Where a robot's cable bundle leaves the rotating column for the moving arm, a block clamp has to hold it. This part carries that clamp out from the column.

Datum: the midpoint between two M12 threads in a level milled seat. The threads lie at x = ±30 mm, and the rough pad under the seat ends at y = 20 mm.

- The clamp's centre lies at x = 35, y = 90 mm, level with the seat or slightly above it.
- The bundle runs at 45° to x. The clamp covers 26 mm along it and 62 mm across it, and is 42 mm high.
- Two M5 × 50 screws, 46 mm apart across the bundle, hold the clamp from above.
- Allow 100 N from the moving cable loop, in any direction.
- Workshop air with weld spatter.
- Needed: 3,000 a year.

Seat and clamp are both level, so a flat plate joins them and no bend is needed. It is laser-cut from S235, tapped, tumbled and powder-coated.

The clamp's screws set the thickness. They reach 50 − 42 = 8 mm below the clamp, so an 8 mm plate gives them full thread, ten turns of M5, and needs no nuts underneath. Strength is then ample: 100 N at 70 mm beyond the pad bends a section about 107 mm wide with 6 MPa.

The outline starts 92 mm wide, just behind the two 13.5 mm holes, and leans toward the clamp. It encloses the whole footprint of the turned block, so the clamp sits flat to its corners. The plate's own corners are rounded by 8 and 12 mm, which keeps cable sleeves from chafing and helps the coat to hold.

The part in FreeCAD (millimetres):

```python
"""Harness shelf."""

import math
import FreeCAD as App
import Part
from FreeCAD import Vector

CLEAR = {4: 4.5, 5: 5.5, 6: 6.6, 8: 9, 10: 11, 12: 13.5, 16: 17.5, 20: 24}


def polar(r, angle, about=(0, 0)):
    return about[0] + r * math.cos(math.radians(angle)), about[1] + r * math.sin(math.radians(angle))


def circle(d, count, start=0, about=(0, 0)):
    return [polar(d / 2, start + 360 * k / count, about) for k in range(count)]


ARM_CLAMP = {"pitch": 46, "screw": 5}
SHELF_BOLTS = {"spots": [(-30, 0), (30, 0)], "d": 12, "grip": 8}
SHELF, SHELF_SPOT, SHELF_ANGLE = [(-46, -18, 8), (46, -18, 8), (80, 70, 12), (25, 135, 12), (-10, 110, 12), (-46, 20, 12)], (35, 90), 45
SHELF_TAPS = circle(ARM_CLAMP["pitch"], 2, SHELF_ANGLE + 90, SHELF_SPOT)


def outline(corners):
    """A face through corners (u, v, radius), each rounded to its radius."""
    points, marks = [Vector(u, v, 0) for u, v, r in corners], []
    for k, (u, v, r) in enumerate(corners):
        here = points[k]
        back = (points[k - 1] - here).normalize()
        on = (points[(k + 1) % len(points)] - here).normalize()
        half = math.acos(back.dot(on)) / 2
        leg = r / math.tan(half)
        middle = (back + on).normalize() * (r / math.sin(half) - r)
        marks.append([here + back * leg, here + middle, here + on * leg])
    edges = []
    for mark, following in zip(marks, marks[1:] + marks[:1]):
        edges.append(Part.Arc(*mark).toShape())
        edges.append(Part.LineSegment(mark[-1], following[0]).toShape())
    return Part.Face(Part.Wire(edges))


def pierce(sheet, holes, reach=40):
    """Cuts round holes, given as (diameter, spots), through the sheet."""
    for d, spots in holes:
        for x, y in spots:
            sheet = sheet.cut(Part.makeCylinder(d / 2, 2 * reach, Vector(x, y, -reach)))
    return sheet


corners = SHELF
t = SHELF_BOLTS["grip"]
holes = [(CLEAR[SHELF_BOLTS["d"]], SHELF_BOLTS["spots"]), (ARM_CLAMP["screw"], SHELF_TAPS)]

plate = outline(corners).extrude(Vector(0, 0, t))
plate = pierce(plate, holes)

result = plate
Part.show(result)
```
